Drawers with 3 t of sheet metal roll in and out of a tower on steel rollers. This piece is the running surface for one side of one shelf.

- Rollers are 62 mm in diameter with hardened tyres 29 mm wide, and press with up to 8.4 kN each.
- On one side of the tower the rollers also guide the drawer: their flanges stand 31 mm apart and reach 6 mm below the tread.
- It lies on a tube 100 mm wide with 4 mm walls, its middle 20 mm from the tube's inner edge.
- The running face is 15 mm above the tube, level with the pieces at either end, which are 1610 mm apart.
- Metal dust is present. 1,040 a year.

A roller straight on the tube would dent its 4 mm wall, so a solid bar takes the contact and spreads it. The bar is bright flat, 30 x 15 mm, sawn to 1610 mm and welded on.

Its 30 mm width leaves 0.5 mm on either side between the flanges, so the strip steers the drawer. With a height of 15 mm, the flanges pass 9 mm above the tube.

Contact decides the steel. Taking the tyre as flat, 8.4 kN on 29 mm of width and 31 mm of radius gives about 585 MPa of pressure, and some 176 MPa of shear just under the surface. S355 yields in shear at about 177 MPa, so it just holds, while S235 would be rolled flat. Drawn bar is straight and smooth enough to run on without machining. The running face stays free of paint, which the rollers would only peel off.

The part in OpenSCAD (millimetres):

```openscad
// Track strip, drawn on end: its length runs along z from 0, the tube's top is at y = -7.5 and the running face at y = 7.5.

$fn = 96;

SIDES = [-1, 1];
TOWER_Y = [-1800, 50];
TOWER_MIDDLE = (TOWER_Y[0] + TOWER_Y[1]) / 2;
TRACK_LENGTH = 1990;
RUNNING_STRIP = [30, 15];
STRIP_OVERHANG = 5;
NOSE_LENGTH = 60;
DETENT_STRIP_LENGTH = 100;
TRACK_END = TOWER_MIDDLE + TRACK_LENGTH / 2 + STRIP_OVERHANG;
PARKED_Y = 60;
WHEELBASE = 1440;
DRAWER_ROLLER_Y = [for (s = SIDES) TOWER_MIDDLE - PARKED_Y + s * WHEELBASE / 2];
DETENT_Y = PARKED_Y + DRAWER_ROLLER_Y[0];
TRACK_STRIP_LENGTH = TRACK_END - NOSE_LENGTH - DETENT_Y - DETENT_STRIP_LENGTH / 2;

section = RUNNING_STRIP;
length = TRACK_STRIP_LENGTH;

linear_extrude(height = length)
    square(section, center = true);
```
